The front of a vacuum pump's housing must let out warm cooling air and come off quickly for service. Datum: the main cover's front edge (x = 0, forward negative), centre plane y = 0, bench z = 0.

- Continue the main cover's outline: 205 mm wide at its foot (z = 44), sides leaning in 0.6°, shoulders at z = 184, arched top to 205. Continue the ten grooves along each side too: 8.5 mm wide, 1.5 mm deep, at 11.75 mm pitch, centred about z = 113. Leave a 2 mm joint.
- Fix with two M6 screws, 10 mm heads, into posts at y = ±45, z = 79.5, end faces at x = −70.2. Heads must not stand proud.
- A 44 mm control knob at y = 0, z = 155 stands out in front and stays on when the cover is removed.
- Inside: a filter box 157 mm across, centred at z = 107.5, its roof at x = −54.
- Air outlet: 40 cm² or more in the front.
- Air and iron inside up to 120 °C.
- One per pump, 4,000 pumps a year.

Removal over the knob means the cover must slide straight forward, and that is also how its mould opens. It is moulded in PA6-GF30, which stands the heat, with a general wall of 2.5 mm, and painted to match.

The shell runs from x = −2 to a gently bowed face at −91. The knob's hole is 46 mm, 1 mm clear all round. Two wells, 13 mm wide, sink the screw heads; their 2.5 mm floors rest on the posts. The wells have R1.25 at their roots.

The front has 20 slots about 42 × 6 mm, some 48 cm² in all. They stand in three columns: the middle one stops below the knob, and the outer ones start above the wells. Inside the skirt a 2.5 mm bevel runs out at x = −30, so the two mould halves meet there on a slope and don't rub as they close. The grooved sides are 2.5 mm thick in the grooves and 4 mm between them.

The part in FreeCAD (millimetres):

```python
"""End cover."""

import FreeCAD as App
import Part
from FreeCAD import Vector
from math import cos, radians, sin, tan

SIDES = (-1, 1)
AXIS_Z = 113
HALF_W, SKIRT_Z, LEDGE_Z, CROWN_Z, CROWN_HALF = 102.5, 44, 184, 205, 78
CROWN_R = (CROWN_HALF**2 + (CROWN_Z - LEDGE_Z) ** 2) / (2 * (CROWN_Z - LEDGE_Z))
WALL, ROOT_R = 2.5, 1.25  # the mouldings' wall, and the round in their inside corners
DRAFT = 0.6  # moulded sides lean
LEAN = tan(radians(DRAFT))
FLARE = tan(radians(1))  # wells and openings widen towards the nose
SEAM, KNEE_X, NOSE_X, NOSE_R, NOSE_TAPER, CHIN = 2, -30, -91, 500, 12, 3.5
SKIRT_BEVEL, WELL_D, WELL_CORNER = 2.5, 13, 0.5  # inside the end cover
GROOVES, GROOVE_PITCH, GROOVE_W, GROOVE_DEPTH = 10, 11.75, 8.5, 1.5
GROOVE_Z = [AXIS_Z + (k - (GROOVES - 1) / 2) * GROOVE_PITCH for k in range(GROOVES)]
LOUVRE_L, LOUVRE_H, LOUVRE_PITCH = 44, 6, 48
AIR_OUT = [(0, z) for z in GROOVE_Z[:6]] + [(s * LOUVRE_PITCH, z) for s in SIDES for z in GROOVE_Z[3:]]
LENGTH = 63
ECCENTRIC = 5.5
FLANGE_X = 70
PLATE_T = 12
GASKET_FITTED = 1.2
POST_TOP = 64
POST_Y = 45
POST_DOWN = 28
BORE_Z = AXIS_Z - ECCENTRIC
PLATE_X = FLANGE_X - LENGTH
BOX_X = PLATE_X - PLATE_T - GASKET_FITTED
KNOB_Z = 155
KNOB_D = 44
POSTS = [(s * POST_Y, -POST_DOWN) for s in SIDES]


def side_y(z):
    """Half the covers' width at a height."""
    return HALF_W - (z - SKIRT_Z) * LEAN


def trapezoid(x, foot, half, height, lean):
    """The corners of an upright trapezoid across the x axis."""
    top = half - height * lean
    return [
        Vector(x, -half, foot),
        Vector(x, half, foot),
        Vector(x, top, foot + height),
        Vector(x, -top, foot + height),
    ]


def flat_sided(sections):
    """The solid with flat faces from each trapezoid to the next."""
    outlines = [sections[0], sections[-1]]
    for a, b in zip(sections, sections[1:]):
        outlines += [[a[i - 1], a[i], b[i], b[i - 1]] for i in range(4)]
    faces = [Part.Face(Part.makePolygon(o + o[:1])) for o in outlines]
    return Part.makeSolid(Part.makeShell(faces)).removeSplitter()


def flared(x, y, z, radius, length):
    """A round that widens from x towards the nose."""
    return Part.makeCone(radius, radius + length * FLARE, length, Vector(x, y, z), Vector(-1, 0, 0))


def nose(side, front, below=0):
    """The end cover as a solid, set in by so much at its sides, and at its front and top."""
    sections = []
    for x in (-SEAM, KNEE_X, NOSE_X - 2):
        draft, past = -x * LEAN, max(KNEE_X - x, 0)
        foot = SKIRT_Z - below + draft + past * tan(radians(CHIN))
        inset = (min(side, front) if past and front else side) + draft + past * tan(radians(NOSE_TAPER))
        sections.append(trapezoid(x, foot, side_y(foot) - inset, LEDGE_Z - front - draft - foot, LEAN))
    body = flat_sided(sections)
    body = body.common(Part.makeCylinder(NOSE_R - front, CROWN_Z, Vector(NOSE_X + NOSE_R, 0, 0)))
    rim = [
        e for e in body.Edges
        if e.CenterOfMass.z > AXIS_Z - 20 and e.CenterOfMass.x < -SEAM - 1 and abs(e.CenterOfMass.x - KNEE_X) > 1
    ]
    body = body.makeFillet(1.5 if side else 2.5, rim)

    crown = Part.makeSphere(CROWN_R - front)
    crown.Placement = App.Placement(Vector(0, 0, CROWN_Z - CROWN_R), App.Rotation(Vector(0, 1, 0), 90))
    crown = crown.common(
        Part.makeBox(-NOSE_X, 2 * HALF_W, CROWN_R, Vector(NOSE_X - SEAM, -HALF_W, LEDGE_Z - front - 1.5))
    )
    return body.fuse(crown).removeSplitter()


def skirt_bevel():
    """The room that bevels the skirt's inner edges and runs out at the knee, so that the mould shuts there at over 3 degrees"""
    sections = []
    for x, bevel in ((-SEAM, SKIRT_BEVEL), (KNEE_X, 0)):
        draft, below = -x * LEAN, 6 + bevel
        foot = SKIRT_Z + draft
        half = side_y(foot) - GROOVE_DEPTH - WALL - draft + bevel
        sections.append(trapezoid(x, foot - below, half + below, 2 * below, 1))
    return flat_sided(sections)


def side_grooves(s):
    """The grooves' room on one side."""
    origin = Vector(0, s * (side_y(AXIS_Z) - GROOVE_DEPTH), AXIS_Z)
    along = Vector(1, s * LEAN, 0).normalize()
    out = Vector(-LEAN, s, LEAN).normalize()
    across = out.cross(along)
    wide = (GROOVE_W + 1) / 2
    narrow = wide - 44 * LEAN
    grooves = []
    for k in range(GROOVES):
        middle = origin + across * ((k - (GROOVES - 1) / 2) * GROOVE_PITCH)
        far = middle - along * 44
        points = [far - across * wide, middle - across * narrow, middle + across * narrow, far + across * wide]
        grooves.append(Part.Face(Part.makePolygon(points + points[:1])).extrude(out * 4))
    return grooves


def louvre(y, z):
    """One opening of the air outlet, narrower inwards."""
    wires = []
    for x, radius in ((NOSE_X - 1, 1), (NOSE_X + 9, 1 - 10 * FLARE)):
        arcs = []
        for k, (sy, sz) in enumerate(((1, 1), (-1, 1), (-1, -1), (1, -1))):
            cy = y + sy * ((LOUVRE_L - 2) / 2 - 1)
            cz = z + sz * (LOUVRE_H / 2 - 1)
            angles = [radians(90 * k + a) for a in (0, 45, 90)]
            arcs.append([Vector(x, cy + radius * cos(a), cz + radius * sin(a)) for a in angles])
        edges = []
        for k, arc in enumerate(arcs):
            edges.append(Part.Arc(*arc).toShape())
            edges.append(Part.LineSegment(arc[2], arcs[(k + 1) % 4][0]).toShape())
        wires.append(Part.Wire(edges))
    return Part.makeLoft(wires, True, True)


def make_end_cover():
    seat = BOX_X - POST_TOP
    wells = [(y, BORE_Z + z) for y, z in POSTS]
    cover = nose(0, 0)
    for s in SIDES:
        cover = cover.cut(side_grooves(s))
    cover = cover.cut(nose(GROOVE_DEPTH + WALL, WALL, 5))
    cover = cover.cut(skirt_bevel())

    # screw wells
    within = Part.makeCylinder(NOSE_R - 1, CROWN_Z, Vector(NOSE_X + NOSE_R, 0, 0))
    for y, z in wells:
        cover = cover.fuse(flared(seat, y, z, WELL_D / 2 + WALL, seat - NOSE_X).common(within))
    cover = cover.removeSplitter()
    roots = [e for e in cover.Edges if len(e.Vertexes) == 1 and e.CenterOfMass.x < seat - WALL]
    cover = cover.makeFillet(ROOT_R, roots)
    for y, z in wells:
        hollow = flared(seat - WALL, y, z, WELL_D / 2, seat - NOSE_X)
        bottom = [e for e in hollow.Edges if e.CenterOfMass.x > seat - WALL - 1]
        cover = cover.cut(hollow.makeFillet(WELL_CORNER, bottom))

    cover = cover.cut(end_cover_holes())
    cover = cover.cut([louvre(y, z) for y, z in AIR_OUT])  # cooling air outlet
    return cover.removeSplitter()


def end_cover_holes():
    pins = [flared(BOX_X - POST_TOP, y, BORE_Z + z, 3.3, WALL + 1) for y, z in POSTS]
    pins.append(flared(NOSE_X + WALL + 1, 0, KNOB_Z, KNOB_D / 2 + 1, WALL + 2))
    return pins


result = make_end_cover()
Part.show(result)
```
